We need a backing for the 1 mm plastic deck of a drone's fixed centre wing, left side as seen from the front, so that it does not buckle. Estimated strain is 0.47% at 4 g in hot sun.

Measure out from the centreline, aft from the main spar's axis, and up from the chord plane. The deck's inside crests 48 up at 175 out, and 28 up at 428 out. A nose strip ends 367 ahead at 175 out, 230 at 292 and 148 at 428. The lower half is glued on in the chord plane.

Passing along the span: the 28.6 spar, 6.5 up; a 12 tube, 103 aft and 5.5 up, in a 16 socket from 404 outward; 4.4 leads at 83, 76, 44 and 37 ahead and a 5 loom at 60 ahead, all 6 up. A 3 mm rib stands at 292, from 180 ahead aftward. Leads bend out of their lanes inboard of 175, and connectors begin at 434. 100 a year.

Only narrow free strips keep so thin a deck flat, and a solid block would be mostly dead weight. The core is therefore a lattice of rigid foam with 3 mm webs, routed from board: curved on the deck's side, flat on the other.

Spar, tube and each group of leads get a lane between webs. The spar's lane is the widest behind the leads, 29 mm free: 3.7 × (1/29)² = 0.44% if the deck were flat. Ahead of the leads the webs fan out with the swept front, up to 40 mm apart, good for 0.26%. Both are under the 0.47% asked, so the deck's curvature must supply the rest: to be tested.

Where webs cross the lanes, channels are sunk from the flat side: 21 deep for the spar, and 13 wide by 10 deep for the leads. An 11 mm notch clears the rib. The core runs from 175 to 428, short of fanned leads and connectors.

The part in build123d (millimetres):

```python
"""Left centre upper core, drawn on the right and mirrored at the end.
x runs from the centreline to the right as seen from the front, y aft from a line 45 ahead of the main spar's axis, and z up from the chord plane."""

import math
from functools import cache
from build123d import *

SEAM_X = 450
BOND = 0.18  # glue line between two half shells
GLUE = 0.15  # glue line between a skin and what lies in it
SLIP = 0.2  # play of tubes and tenons in cut holes
RIB = 3
PANEL, ROOT_CHORD, TIP_CHORD = 1290, 330, 180
HINGE_Y = 148
HINGE_SHARE = 0.75
UPPER, UPPER_CREST, LOWER, LOWER_CREST = 0.084, 0.33, 0.04, 0.25  # aerofoil, in shares of the chord
SPAR_Y, SPAR_Z, DOWEL_Z = 45, 6.5, 5.5
CENTRE_SPAR_D = 28.6
DOWEL_TUBE_D = 12
DOWEL_SOCKET = (16, 46)
CORE_WEB = 3
CORE_R = 3.2
CORE_ROOM = 2
POD = [
    (0, -895, 545, 148, -330, 169, -160),
    (28, -868, 535, 146, -330, 169, -160),
    (58, -815, 480, 133, -315, 156, -165),
    (91, -725, 380, 112, -285, 133, -170),
    (120, -610, 290, 88, -240, 104, -170),
    (139, -490, 252, 66, -185, 74, -170),
    (154, -385, 238, 54, -130, 46, -165),
    (191, -290, 233, 43, -85, 29, -140),
    (266, -210, 231, 35, -45, 20, -98),
    (358, -149, 231, 30, -16, 15.5, -55)]
MID_RIB_X = 292
MID_RIB_FRONT = -135
CENTRE_CORE, CENTRE_FRONTS, CENTRE_BACKS = (175, 428), (-295, -166, -95), {1: 197, -1: 178}  # the cores' ends; their front at the ends and the mid rib
CENTRE_WEBS, CENTRE_FAN, CENTRE_R = (-46, -23, -7, 14), 42, 5.2  # the webs beside the leads, and the widest pitch of those that fan out ahead of them
LEAD_LANES, LANE_DEPTH = (-23, -16, 23, 16), 10  # of the lift leads, from the wing plug's middle: plus and minus for the front, then for the rear
PLUG_Y = -15


def wing_row(x):
    chord = ROOT_CHORD + (TIP_CHORD - ROOT_CHORD) * x / PANEL
    lead = HINGE_Y - HINGE_SHARE * chord
    return x, lead, lead + chord, UPPER * chord, lead + UPPER_CREST * chord, LOWER * chord, lead + LOWER_CREST * chord


def faired(rows, u, mirrored=False):
    """The row at u on the cubic B-spline that the rows control, as a batten would fair them."""
    k = max(min(int(u), len(rows) - 2), 0)
    t = u - k
    beyond = lambda a, b: [2 * q - p for p, q in zip(a, b)]
    before = rows[k - 1] if k else (-rows[1][0], *rows[1][1:]) if mirrored else beyond(rows[1], rows[0])
    after = rows[k + 2] if k + 2 < len(rows) else beyond(*rows[-2:])
    weights = ((1 - t) ** 3, 3 * t ** 3 - 6 * t * t + 4, -3 * t ** 3 + 3 * t * t + 3 * t + 1, t ** 3)
    return [sum(w * v for w, v in zip(weights, column)) / 6 for column in zip(before, rows[k], rows[k + 1], after)]


def pod_station(u):
    """The pod's section at u, which runs from -len(POD) at the left seam to len(POD) at the right one."""
    x, *rest = faired([*POD, (SEAM_X, *wing_row(0)[1:])], abs(u), mirrored=True)
    return math.copysign(x, u), *rest


def where(inside, low, high):
    """The last value from low toward high at which inside() holds."""
    for _ in range(36):
        middle = (low + high) / 2
        low, high = (middle, high) if inside(middle) else (low, middle)
    return low


@cache
def pod_row(x):
    return pod_station(math.copysign(where(lambda u: pod_station(u)[0] < abs(x), 0, len(POD) + 1), x))


def rise(row, y, side):
    """How far the skin's inside stands off the chord plane, above (side 1) or below (side -1)."""
    height, crest = row[3:5] if side > 0 else row[5:7]
    v, c = ((q - row[1]) / (row[2] - row[1]) for q in (y, crest))
    return BOND / 2 + (height * (v / c) ** 0.5 * ((1 - v) / (1 - c)) ** (0.5 * (1 - c) / c) if 0 < v < 1 else 0)


def spot(row, t, side):
    """From the leading edge (t = 0) to the trailing edge (t = 1), in steps that close up toward both."""
    y = row[1] + (row[2] - row[1]) * (1 - math.cos(3 * t)) / (1 - math.cos(3))
    return Vector(row[0], y, side * rise(row, y, side))


def skin_line(rows, u, side, wall, flat=True, count=28):
    """Points along a skin's inside and outside at one station, and the ways outward at its two rims."""
    def outward(t):
        span = (spot(rows(u + 1e-3), t, side) - spot(rows(u - 1e-3), t, side)).normalized()
        chord = Vector(0, 0, side * (1 - 2 * t)) if t in (0, 1) else spot(rows(u), t + 1e-4, side) - spot(rows(u), t - 1e-4, side)
        return span.cross(chord.normalized()).normalized() * side

    in_plane = lambda v: Vector(0, v.Y, v.Z) / (1 - v.normalized().X ** 2) if flat else v
    inside = [spot(rows(u), k / count, side) for k in range(count + 1)]
    aft = outward(1)
    ways = [*(outward(k / count) for k in range(count)), outward(1 - 0.1 / count) + aft * 0.4, aft / 0.8]  # the last two bevel the trailing edge
    return inside, [p + in_plane(w) * wall for p, w in zip([*inside, inside[-1]], ways)], (in_plane(ways[0]), in_plane(aft))


def curve(points):
    return Edge.make_spline([Vector(p) for p in points], parameters=list(range(len(points))))


def loop(*runs):
    """A closed outline: a curve through each run of points, and straight lines from run to run."""
    edges = []
    for run, following in zip(runs, [*runs[1:], runs[0]]):
        edges += [curve(run)] if len(run) > 2 else [Edge.make_line(*run)] if len(run) == 2 else []
        edges.append(Edge.make_line(run[-1], following[0]))
    return Wire(edges)


def about(middle, size):
    return middle - size / 2, middle + size / 2


def rounded(*corners, radius=CORE_R):
    face = Face(Wire.make_polygon(corners))
    return face.fillet_2d(radius, face.vertices())


def field(xs, ys, radius=CORE_R):
    return rounded((xs[0], ys[0]), (xs[1], ys[0]), (xs[1], ys[1]), (xs[0], ys[1]), radius=radius)


def lanes(xs, webs, pitch, radius=CORE_R):
    """The windows of one bay between the given webs, each by its y at the bay's two ends, and between as many more as the pitch asks for."""
    def beside(fore, aft, share, s):
        ys = [a + (b - a) * share for a, b in zip(fore, aft)]
        return [(x, y + s * CORE_WEB / 2 * math.hypot(1, (ys[1] - ys[0]) / (xs[1] - xs[0]))) for x, y in zip(xs, ys)]

    faces = []
    for fore, aft in zip(webs, webs[1:]):
        count = math.ceil((aft[0] - fore[0]) / pitch)
        faces += [rounded(*beside(fore, aft, k / count, 1), *beside(fore, aft, (k + 1) / count, -1)[::-1], radius=radius) for k in range(count)]
    return faces


def core_top(rows, x, side, count=28):
    """Points across a core's curved side, from the nose aft."""
    return skin_line(rows, x, side, -GLUE, count=count)[1][:round(0.9 * count) + 1]


def lattice(rows, stations, side, outline, openings, channels):
    tops = [core_top(rows, x, side) for x in stations]
    with BuildPart() as half:
        add(Solid.make_loft([loop(top, [(top[-1].X, top[-1].Y, side * BOND / 2)]) for top in tops]))
        extrude(outline, amount=60, dir=(0, 0, side), mode=Mode.INTERSECT)
        with BuildSketch(Plane.XY.offset(-side)):
            add(openings)
        extrude(amount=60, dir=(0, 0, side), mode=Mode.SUBTRACT)
        for face, depth in channels:
            extrude(face, amount=depth, dir=(0, 0, side), mode=Mode.SUBTRACT)
    return half.part


MID_NOTCH, DOWEL_LANE = about(MID_RIB_X, RIB + 4 * CORE_ROOM), DOWEL_SOCKET[0] + 2 * SLIP


def centre_front(x):
    """The cores' front edge, just behind the nose strip."""
    end, y = (CENTRE_CORE[0], CENTRE_FRONTS[0]) if x < MID_RIB_X else (CENTRE_CORE[1], CENTRE_FRONTS[2])
    return y + (CENTRE_FRONTS[1] - y) * (x - end) / (MID_RIB_X - end)


def centre_core_outline(side):
    (x0, x1), back = CENTRE_CORE, CENTRE_BACKS[side]
    with BuildSketch() as outline:
        Polygon(*((x, centre_front(x)) for x in (x0, MID_RIB_X, x1)), (x1, back), (x0, back), align=None)
        add(field(MID_NOTCH, (MID_RIB_FRONT - 2 * CORE_ROOM, ROOT_CHORD), CENTRE_R), mode=Mode.SUBTRACT)
        add(field((SEAM_X - DOWEL_SOCKET[1] - CENTRE_R, SEAM_X), about(HINGE_Y, DOWEL_LANE), CENTRE_R), mode=Mode.SUBTRACT)  # room for the dowel socket
    return outline.face()


def centre_core_windows(side):
    """Spar, dowel tube and each pair of leads have a lane to themselves."""
    straight = [*CENTRE_WEBS, *about(SPAR_Y, CENTRE_SPAR_D + 2 * SLIP + CORE_WEB), *about(HINGE_Y, DOWEL_LANE + CORE_WEB), CENTRE_BACKS[side] - CORE_WEB / 2]
    faces = []
    for start, end in ((CENTRE_CORE[0], MID_NOTCH[0]), (MID_NOTCH[1], CENTRE_CORE[1])):
        xs = start + CORE_WEB, end - CORE_WEB
        faces += lanes(xs, [[centre_front(x) + CORE_WEB for x in xs], [straight[0]] * 2], CENTRE_FAN, CENTRE_R)
        faces += lanes(xs, [[y, y] for y in straight], CENTRE_SPAR_D + 2 * CORE_WEB, CENTRE_R)
    return faces


def centre_core_channels(side):
    across = lambda y, width: field((CENTRE_CORE[0] - 2 * CENTRE_R, CENTRE_CORE[1] + 2 * CENTRE_R), about(y, width), CENTRE_R)
    tubes = [(across(y, d + 2 * SLIP), side * z + d / 2 + SLIP) for y, z, d in ((SPAR_Y, SPAR_Z, CENTRE_SPAR_D), (HINGE_Y, DOWEL_Z, DOWEL_TUBE_D))]
    leads = [(across(PLUG_Y + lane, 13), LANE_DEPTH) for lane in (sum(LEAD_LANES[:2]) / 2, 0, sum(LEAD_LANES[2:]) / 2)]
    return tubes + leads * (side > 0)


def centre_core(side):
    x0, x1 = CENTRE_CORE[0] - 10, CENTRE_CORE[1] + 10
    return lattice(pod_row, [x0 + (x1 - x0) * (k / 20) ** 1.4 for k in range(21)], side, centre_core_outline(side), centre_core_windows(side), centre_core_channels(side))


def make_right_centre_upper_core():
    return centre_core(1)


part = make_right_centre_upper_core()

with BuildPart() as other:
    add(part)
    mirror(about=Plane.YZ, mode=Mode.REPLACE)

result = other.part
```
